A drone's 5 litre spray tank is moulded in HDPE with a plain 2.5 mm roof, and needs a threaded mouth that takes a poured stream and a screw cap. The roof has a 78 mm hole; the cap has an 83 × 2 mm female thread, seals with flat foam on the mouth's top face, and adds 4.4 mm above it, while cables cross 24 mm above the roof when the tank slides in. Sloshing pushes the cap up with 0.1 bar, a crewman may lean on it with 100 N, crop chemicals wet every surface, and the joint to the roof must never leak; 200 tanks are built a year.

A weld is the one joint here with no seal to age, and HDPE welds only to itself, so the neck is HDPE too. It is turned, because 200 a year don't repay a mould and the thread comes out accurate.

A flange 89 mm across and 2 mm thick is spun against the roof. It overlaps the hole by 5.5 mm all round, about 1,440 mm² of weld. A 77.8 mm spigot, 4 mm long, centres it while it spins.

The mouth is 72 mm wide inside. The neck stands 16 mm high, so the capped height is 20.4 mm and passes under the cables. A 3.5 mm relief above the flange lets the threading tool run out and still leaves 4 mm of wall. That leaves 10.5 mm for the thread. The top edge is chamfered 2 mm to start the cap, and a flat 3.5 mm wide remains for the foam.

CAD program (FreeCAD, mm):

```python
"""Filler neck. Its flange is spin-welded to the top of the tank."""

import FreeCAD as App
import Part
from FreeCAD import Vector

LEAD_IN = 0.4
NECK_D = 83
NECK_H = 16
NECK_BORE = 72
NECK_FLANGE_D, NECK_FLANGE_T, NECK_RELIEF_D, NECK_RELIEF_W = 89, 2, 80, 3.5
NECK_SPIGOT_D = 77.8
NECK_SPIGOT_L = 4


def half_section(*points):
    """The closed outline through (radius, z) points, to be revolved about z."""
    outline = [Vector(r, 0, z) for r, z in points]
    return Part.Face(Part.makePolygon(outline + outline[:1]))


NECK_TOP_SIDE = [
    (NECK_D / 2 - 2, NECK_H),
    (NECK_D / 2, NECK_H - 2),
    (NECK_D / 2, NECK_FLANGE_T + NECK_RELIEF_W),
    (NECK_RELIEF_D / 2, NECK_FLANGE_T + NECK_RELIEF_W),
    (NECK_RELIEF_D / 2, NECK_FLANGE_T),
    (NECK_FLANGE_D / 2, NECK_FLANGE_T),
    (NECK_FLANGE_D / 2, 0),
]
NECK_SPIGOT = [
    (NECK_SPIGOT_D / 2 - LEAD_IN, -NECK_SPIGOT_L),
    (NECK_SPIGOT_D / 2, LEAD_IN - NECK_SPIGOT_L),
    (NECK_SPIGOT_D / 2, 0),
]

neck = half_section(
    (NECK_BORE / 2, NECK_H),
    *NECK_TOP_SIDE,
    *NECK_SPIGOT[::-1],
    (NECK_BORE / 2, -NECK_SPIGOT_L),
).revolve(Vector(0, 0, 0), Vector(0, 0, 1), 360)

result = neck
Part.show(result)
```
